The top of a diagnostic cartridge, 74 × 40 mm with R5.5 corners and a 0.5 mm edge radius, needs its markings and an airtight skin. From its middle, Ø1.8 air bores open at (9.4, 31), (9.4, 2.7), (-12.5, 12.4), (-12.5, -16.5), (3.5, -5.8) and (9.4, 12.4), and a reader's gasket seals round each at 0.5 bar. From the last, an open groove 0.6 mm wide runs to another bore at (14.4, 17) and must be roofed. A blood funnel, Ø5 inside and Ø6 outside, ends flush at (14.4, -31.2) in a Ø6.4 hole; spilt blood must not get in round it. Leave open a Ø9.8 window at (-1.6, -21.6), a Ø3.2 one at (4.4, -13.5) and a Ø7.4 rod hole at (0, 12.4).

Printed adhesive PET film, 0.2 mm thick, gives the gasket a smooth face and serves as the groove's roof. The adhesive is part of that thickness and adds no stiffness; if it takes 0.05 mm, 0.15 mm of PET is left. The film's widest closed span is the Ø1.8 bore at the groove's end, where 0.5 bar bends it with 0.75 × 0.05 × 0.9² / 0.15² = 1.4 MPa, which is little for PET. How well the adhesive holds air along the groove is to be tested.

The outline stays 0.9 mm inside the cartridge's edge, so the film lies wholly on the flat and doesn't lift at the rounded edge.

Air holes are Ø1.5 over the Ø1.8 bores, so a small error in placing doesn't bare the bore's edge under the gasket. There is no hole at (14.4, 17), where the film closes the bore. Round the funnel the hole is Ø5, so the film sticks to the funnel's 0.5 mm rim and bridges the gap beside it.

A steel-rule die cuts it, with tube punches for the air holes.

The model, in FreeCAD:

```python
"""Label."""

import FreeCAD as App
import Part
from FreeCAD import Vector

LENGTH = 74
WIDTH = 40
CORNER = 5.5
LABEL_T, LABEL_MARGIN = 0.2, 0.9
PORT = (14.4, -31.2)
PORT_D = 5
FILL, FILL_D = (4.4, -13.5), 3.2
WINDOW, WINDOW_D = (-1.6, -21.6), 9.8
BUFFER = (0, 12.4)
BUFFER_D = 7.4
AIR_D, AIR_LEFT, AIR_RIGHT = 1.5, -12.5, 9.4
WASTE_AIR, DILUENT_AIR, MIXER_AIR = (AIR_RIGHT, 31), (AIR_RIGHT, BUFFER[1]), (AIR_RIGHT, 2.7)
WASH_AIR, READ_AIR, METER_AIR = (AIR_LEFT, BUFFER[1]), (AIR_LEFT, -16.5), (3.5, -5.8)
AIR_PORTS = [WASTE_AIR, MIXER_AIR, WASH_AIR, READ_AIR, METER_AIR, DILUENT_AIR]
LABEL_HOLES = [(PORT, PORT_D), (FILL, FILL_D), (WINDOW, WINDOW_D), (BUFFER, BUFFER_D)] + [(at, AIR_D) for at in AIR_PORTS]


def outline(thickness, inset=0):
    width, length = WIDTH - 2 * inset, LENGTH - 2 * inset
    plate = Part.makeBox(width, length, thickness, Vector(-width / 2, -length / 2, 0))
    corners = [e for e in plate.Edges if e.BoundBox.ZLength > thickness / 2]
    return plate.makeFillet(CORNER - inset, corners)


blank = outline(LABEL_T, LABEL_MARGIN)
holes = [Part.makeCylinder(d / 2, LABEL_T + 2, Vector(x, y, -1)) for (x, y), d in LABEL_HOLES]

result = blank.cut(holes)
Part.show(result)
```
